- Guides and carries a plastic drawer, either a water tank or a dust box, that staff push in by hand without seeing the track.
- Six per robot, in pairs: 7,200 a year.
- Datum: centre of the rail's footprint on a flat steel deck.
- Deck: two M3 threads on the long axis, 30 mm each way from centre.
- Drawer floor: runs 6 mm above the deck.
- Drawer ribs: one beside each rail, its near face 6.3 mm from the rail's centre line, reaching up to 3 mm below the drawer floor.
- Load: at worst half of a tank with 45 N of water, so about 25 N on a rail, sliding at every refill.
- Room: 54 mm along the axis each way from centre.
- Water drips and grit are normal.

Acetal slides on the plastic drawers without grease and takes up little water. At 7,200 a year an injection mould is easily repaid, so one symmetric rail serves every place and can't be fitted backwards.

The body is 12 mm wide, which leaves 0.3 mm to the drawer's rib, and 6 mm high to meet its floor. It is 104 mm long.

Because the drawer goes in blind, both ends taper over 14 mm. The width falls from 12 to 4 mm and the top drops 3.5 mm. A drawer that arrives a few millimetres off is led into line.

The underside is cored, leaving walls and top about 2 to 3 mm thick, so thick acetal doesn't sink. Solid material stays round the two screw holes. Their 6.8 mm countersinks keep the heads out of the drawer's way.

The part in CadQuery (millimetres):

```python
"""Rail."""

import cadquery as cq

BOTH = (-1, 1)
DRAFT = 1
RAIL = (12, 104, 6)
RAIL_PITCH = 60
RAIL_NOSE = (4, 14, 3.5)  # lead-in at each end: to each side, along, downward

(w, end), height, (aside, run, drop) = (v / 2 for v in RAIL[:2]), RAIL[2], RAIL_NOSE
half = [(w - aside, -end), (w, run - end), (w, end - run), (w - aside, end)]

rail = (
    cq.Workplane("XY")
    .polyline(half + [(-x, y) for x, y in half[::-1]])
    .close()
    .extrude(height, taper=DRAFT)
)

for s in BOTH:
    nose = (
        cq.Workplane("YZ")
        .polyline([(s * end, height - drop), (s * end, height), (s * (end - run), height)])
        .close()
        .extrude(w, both=True)
    )
    rail = rail.cut(nose)

middle_pocket = cq.Sketch().rect(2 * w - 4.4, RAIL_PITCH - 8).vertices().fillet(1)
rail = rail.cut(
    cq.Workplane("XY").placeSketch(middle_pocket).extrude(height - 2.2, taper=DRAFT)
)

end_pocket = cq.Sketch().rect(5.6, 8).vertices().fillet(1)
for s in BOTH:
    rail = rail.cut(
        cq.Workplane("XY", origin=(0, s * (RAIL_PITCH / 2 + 8), 0))
        .placeSketch(end_pocket)
        .extrude(3, taper=DRAFT)
    )

rail = (
    rail.copyWorkplane(cq.Workplane("XY", origin=(0, 0, height)))
    .rarray(1, RAIL_PITCH, 1, 2)
    .cskHole(3.4, 6.8, 90)
)

result = rail
```
